Please design the outer layer of a water-driven bending tube that lies on the back of an index finger. It must lock a winding in place while the tube bends and stretches.

The datum is the tube's root end, on its flat underside. The tube is 147 mm long and 18 mm wide. It has 3.5 mm sides under a 9 mm radius arch, and lower corners of 2 mm radius. At rest it curves toward the flat side: 21° over 24 mm from 54, 24° over 14 mm from 97, and 16° over 12 mm from 118.

Glass cloth 14 mm wide and 0.2 mm thick lies on the flat face at 49–67, 91.5–106.5 and 121–131 mm. Aramid thread at 3 mm pitch stands up to 0.6 mm off the flat face. A rigid-ended plug fills the first 15 mm.

Between the cloths the tube lengthens by about two thirds, at 3.45 bar inside. Neighbouring digits leave 22 mm of width. We need 100 a year.

The layer must hold the thread and still follow a stretch of two thirds, so it should add as little stiffness as possible. I choose very soft silicone, Shore 00-30, cast straight onto the wound tube in one shot. It flows between the turns and needs no glue line.

It is 1 mm thick. Thread standing 0.6 mm off the flat face then still has 0.4 mm of rubber over it. Over the glass cloth the skin thins to 0.8 mm, so the outer face stays flat.

The outside is 20 mm wide, with 3 mm radii on the lower corners, concentric with the tube's. Ahead of the plug its arch and sides rise 0.15 mm in each 3 mm pitch, which makes it 20.3 mm at most and inside the 22 mm allowed.

The skin is moulded in the tube's resting curve. Drained, it pulls the tube neither straighter nor further closed. Both ends are open and flush with the tube's ends.

CAD program (FreeCAD, mm):

```python
"""Index skin. The soft skin, cast in one piece onto the wound body. It locks the thread, 0.4 or more under its face.
x = 0 is the tube's root end. z = 0 is the skin's own flat face, 1 mm under the tube's flat underside, and lengths run along it."""

import math
import FreeCAD as App
import Part
from FreeCAD import Vector


def spans(bends, start, end):
    """The straights and curves between two places on a path: from, to, angle."""
    marks = sorted({start, end, *(m for b in bends for m in (b[0], b[0] + b[1]) if start + 1e-6 < m < end - 1e-6)})
    for a, z in zip(marks, marks[1:]):
        angle = 0
        for bend_start, length, bend_angle in bends:
            if bend_start < (a + z) / 2 < bend_start + length:
                angle = bend_angle * (z - a) / length
        yield a, z, angle


def station(bends, s):
    """The frame at s on a path, seen from its frame at 0."""
    at = App.Placement()
    for a, z, angle in spans(bends, min(s, 0), max(s, 0)):
        if angle:
            radius = (z - a) / math.radians(angle)
            at = at * App.Placement(Vector(0, 0, 0), App.Rotation(Vector(0, 1, 0), angle), Vector(0, 0, -radius))
        else:
            at = at * App.Placement(Vector(z - a, 0, 0), App.Rotation())
    return at if s >= 0 else at.inverse()


CHAMBER_R, WALL, SKIN = 7, 2, 1  # body of 28 Shore A, skin of Shore 00-30
CHAMBER_SIDE = 1.5  # straight sides under the arch, room for the screw's head
ARCH_Z = SKIN + WALL + CHAMBER_SIDE
RIB_HIGH = 0.15
THREAD_PITCH = 3
LIMITER_T, LIMITER_WIDE = 0.2, 2 * CHAMBER_R  # glass cloth on the flat face
ROOT_PLUG = 15
ZONE_LEAD = 10  # a finger joint's panel of the strip begins so far before it
TIP_ROOM = 6  # in the resting hand the actuator ends so far short of the strip; it fills the cap's nose as the digit straightens
TIP_LONG = 29
TIP_BEND = 16
FINGER_LIMITERS = (18, 15, 10)  # short, so that the rubber between them can lengthen with the path over the joints
LIMITER_AHEAD = (4, 2, 2)  # the middle of each lies so far ahead of its joint

hinges = (54, 97, 124)  # along the actuator, over the wearer's joints
knuckle, mid, end = hinges
length = end + TIP_LONG - TIP_ROOM
# the curve of the open, resting digit, in which the actuator is moulded instead of straight: start, length, angle toward the palm
bends = ((knuckle, 24, 21), (mid, min(14, end - ZONE_LEAD - mid), 24), (end - 6, 12, TIP_BEND))
# from, to: it bends there, and lengthens between
limiters = [(hinge + lead - long / 2, hinge + lead + long / 2) for hinge, lead, long in zip(hinges, LIMITER_AHEAD, FINGER_LIMITERS)]


def along(profile, bends, start, end):
    """A profile across x, drawn along a path."""
    pieces = []
    for a, z, angle in spans(bends, start, end):
        if angle:
            radius = (z - a) / math.radians(angle)
            piece = profile.revolve(Vector(0, 0, -radius), Vector(0, 1, 0), angle)
        else:
            piece = profile.extrude(Vector(z - a, 0, 0))
        pieces.append(piece.transformed(station(bends, a).toMatrix()))
    return pieces[0].multiFuse(pieces[1:]).removeSplitter()


def tape(bends, start, end, wide, thickness, lift):
    """A piece cut flat and laid along a path: its middle lies lift above the path."""
    y, low, high = wide / 2, lift - thickness / 2, lift + thickness / 2
    outline = Part.makePolygon([Vector(0, -y, low), Vector(0, y, low), Vector(0, y, high), Vector(0, -y, high), Vector(0, -y, low)])
    return along(Part.Face(outline), bends, start, end)


def half_round(over, rib=0):
    """The actuator's section, so far outside its chamber."""
    radius = CHAMBER_R + over + rib
    low = SKIN + WALL - over
    flat = radius - over
    side = low + over
    k = over * math.sqrt(0.5)
    return Part.Wire([
        Part.Arc(Vector(0, radius, ARCH_Z), Vector(0, 0, ARCH_Z + radius), Vector(0, -radius, ARCH_Z)).toShape(),
        Part.LineSegment(Vector(0, -radius, ARCH_Z), Vector(0, -radius, side)).toShape(),
        Part.Arc(Vector(0, -radius, side), Vector(0, -flat - k, side - k), Vector(0, -flat, low)).toShape(),
        Part.LineSegment(Vector(0, -flat, low), Vector(0, flat, low)).toShape(),
        Part.Arc(Vector(0, flat, low), Vector(0, flat + k, side - k), Vector(0, radius, side)).toShape(),
        Part.LineSegment(Vector(0, radius, side), Vector(0, radius, ARCH_Z)).toShape(),
    ])


def skin_outside(bends, end):
    """Ahead of the root plug the skin rises a little between the turns of thread."""
    ribs = [(ROOT_PLUG + THREAD_PITCH * i / 2, RIB_HIGH * (i % 2)) for i in range(math.ceil(2 * (end - ROOT_PLUG) / THREAD_PITCH))]
    rise = RIB_HIGH * (1 - abs(2 * (end - ROOT_PLUG) / THREAD_PITCH % 2 - 1))
    sections = [half_round(WALL + SKIN, rib).transformed(station(bends, s).toMatrix()) for s, rib in [(0, 0), *ribs, (end, rise)]]
    return Part.makeLoft(sections, True, True)


def skin_inside(past_ends=0):
    """The body with its limiters, as the skin's mould takes it."""
    body = along(Part.Face(half_round(WALL)), bends, -past_ends, length + past_ends)
    cloths = [tape(bends, start, end, LIMITER_WIDE, 4 * LIMITER_T, SKIN + LIMITER_T) for start, end in limiters]
    return body.multiFuse(cloths).removeSplitter()


skin = skin_outside(bends, length).cut(skin_inside(1))

result = skin.removeSplitter()
Part.show(result)
```
